Design the rotor shaft of a 3 kW servo motor. z = 0 is the mounting face; the load is at +z.

- Output: 35 mm, +0.010/0, ending at z = 79, at least 70 plain for a clamping hub.
- Seal: two lips for a 40 mm shaft, between z = 2.5 and -4.5.
- Front bearing: 40 bore, z = -7.5 to -30.5, held in front by a 40 × 1.75 circlip. It is fitted from the output end.
- Rotor core: 50.06 bore, z = -34.5 to -104.5, pushed on from behind; key 14 × 9 × 56 at its middle. A 5 mm ring of 49.92 bore is pressed on behind it.
- Rear bearing: 30 bore, z = -116 to -132.
- Encoder coupling: two opposite forks for dogs 4 and 7 wide, radius 9.5 to 14, behind z = -132.5; the encoder's spindle has its face at z = -137.5, and its own two dogs, a quarter turn from the shaft's, reach forward to z = -132.9.

Loads: 2058 N radial at the tip, 980 N axial, 85.9 N m, 1500 r/min. We build 6,000 a year.

Bending from the tip load governs. The 35 mm end sees 2058 × 74/4209 = 36 MPa at its root. The circlip groove, 37.5 mm at its floor, sees 2058 × 86.5/5177 = 34 MPa. Torsion adds 10 MPa in the output end. C45 turned from bar is ample, and it can be induction-hardened under the seal lips.

Diameters rise from both ends to a 58 mm collar that stops the core. The front bearing comes to rest on a 52 mm shoulder, the rear one on 37 mm. Their seats are ground to 40.01 and 30.01 mm for a tight fit. The seal track is 39.96 mm, so the bearing slides over it without scoring it.

The key seat is 5.5 mm deep. Centre holes in both ends carry the shaft for grinding. The two dogs are milled from the rear end and have a lead-in on each flank. Their unequal widths keep the coupling from going on half a turn round. Turned over, it still fits them, and then sets the encoder half a turn out, so the coupling's side toward the shaft must be marked.

The part in CadQuery (millimetres):

```python
"""Shaft."""

import math
import cadquery as cq

LEAD = 0.5  # lead-in chamfers
SEAL_D = 62
SHAFT_D, SHAFT_END, SHAFT_STEP = 35, 79, 4
SHAFT_LIMITS = (SHAFT_D, SHAFT_D + 0.01)  # the keyless end takes a clamp coupling or a locking assembly
SEAT_FIT = 0.01
FRONT_BEARING, FRONT_BEARING_Z = (40, 90, 23), -30.5
REAR_BEARING, REAR_BEARING_Z = (30, 62, 16), -132  # 6206
CLIP_GROOVE_D = 37.5
CLIP_GROOVE_W = 1.85
SEAL_TRACK_D = 39.96  # the front bearing passes over it without scoring it
FRONT_SHOULDER_D, COLLAR_D, CORE_SEAT_D, REAR_SHOULDER_D = 52, 58, 50, 37
KEY_W, KEY_H, KEY_L, KEY_DEPTH = 14, 9, 56, 5.5  # DIN 6885
KEY_SEAT_W, KEY_SEAT_L = KEY_W - 0.04, KEY_L + 0.2  # P9
BALANCE_T = 5
SHAFT_DOGS = {90: 4, 270: 7}
DOG_D, DOG_BORE, DOG_H, DOG_LEAD, DOG_TAPER = 28, 19, 4.6, 0.9, 30
STACK = 70
STACK_FRONT = -34.5
STACK_BACK, STACK_MIDDLE = STACK_FRONT - STACK, STACK_FRONT - STACK / 2

FRONT_BEARING_FACE = FRONT_BEARING_Z + FRONT_BEARING[2]
REAR_BEARING_FACE = REAR_BEARING_Z + REAR_BEARING[2]
SHAFT_FACE = REAR_BEARING_Z - LEAD  # where the dogs stand on the shaft
BALANCE_Z = STACK_BACK - BALANCE_T
CLIP_Z = FRONT_BEARING_FACE


def shaft_outline():
    """From the output end to the dogs."""
    out, track, front, core, rear = sum(SHAFT_LIMITS) / 4, SEAL_TRACK_D / 2, (FRONT_BEARING[0] + SEAT_FIT) / 2, CORE_SEAT_D / 2, (REAR_BEARING[0] + SEAT_FIT) / 2
    return [(out - 1, SHAFT_END), (out, SHAFT_END - 1), (out, SHAFT_STEP + 1), (out + 1, SHAFT_STEP), (track - 1, SHAFT_STEP), (track, SHAFT_STEP - 1),
            (track, CLIP_Z + 1), (front, CLIP_Z + 1), (front, FRONT_BEARING_Z), (FRONT_SHOULDER_D / 2, FRONT_BEARING_Z), (FRONT_SHOULDER_D / 2, FRONT_BEARING_Z - 1.5), (COLLAR_D / 2 - LEAD, FRONT_BEARING_Z - 1.5),
            (COLLAR_D / 2, FRONT_BEARING_Z - 2), (COLLAR_D / 2, STACK_FRONT), (core, STACK_FRONT), (core, BALANCE_Z - LEAD), (core - LEAD, BALANCE_Z - 1.5),
            (REAR_SHOULDER_D / 2, BALANCE_Z - 1.5), (REAR_SHOULDER_D / 2, REAR_BEARING_FACE), (rear, REAR_BEARING_FACE), (rear, REAR_BEARING_Z), (rear - LEAD, SHAFT_FACE)]


CENTRE_D, CENTRE_DEPTH = 5, 2.5 / math.tan(math.radians(30))  # at both ends: it is ground, and guided into the stator, between centres
DOG_TIP = DOG_LEAD / math.tan(math.radians(DOG_TAPER))


def dogs(widths, root, way):
    """Two dogs that are left of a ring, with a lead-in on each flank; way is 1 toward +z, or -1."""
    tip = root + way * DOG_H
    pair = cq.Workplane()
    for angle, width in widths.items():
        flank = [(width / 2, root), (width / 2, tip - way * DOG_TIP), (width / 2 - DOG_LEAD, tip)]
        dog = cq.Workplane("YZ").polyline(flank + [(-y, z) for y, z in flank[::-1]]).close().extrude(DOG_D)
        pair = pair.union(dog.rotate((0, 0, 0), (0, 0, 1), angle))
    ring = cq.Workplane("XY", origin=(0, 0, root)).circle(DOG_D / 2).circle(DOG_BORE / 2).extrude(way * DOG_H)
    return pair.intersect(ring)


shaft = (
    cq.Workplane("XZ")
    .polyline([(0, SHAFT_END - CENTRE_DEPTH), (CENTRE_D / 2, SHAFT_END), *shaft_outline(), (CENTRE_D / 2, SHAFT_FACE), (0, SHAFT_FACE + CENTRE_DEPTH)])
    .close()
    .revolve(360, (0, 0, 0), (0, 1, 0))
    .union(dogs(SHAFT_DOGS, SHAFT_FACE, -1))
)

clip_groove = cq.Workplane("XY", origin=(0, 0, CLIP_Z)).circle(SEAL_D / 2).circle(CLIP_GROOVE_D / 2).extrude(CLIP_GROOVE_W)
key_seat = (
    cq.Workplane("XZ", origin=(0, CORE_SEAT_D / 2 - KEY_DEPTH, STACK_MIDDLE))
    .slot2D(KEY_SEAT_L, KEY_SEAT_W, 90)
    .extrude(-KEY_H)
)

result = shaft.cut(clip_groove).cut(key_seat)
```
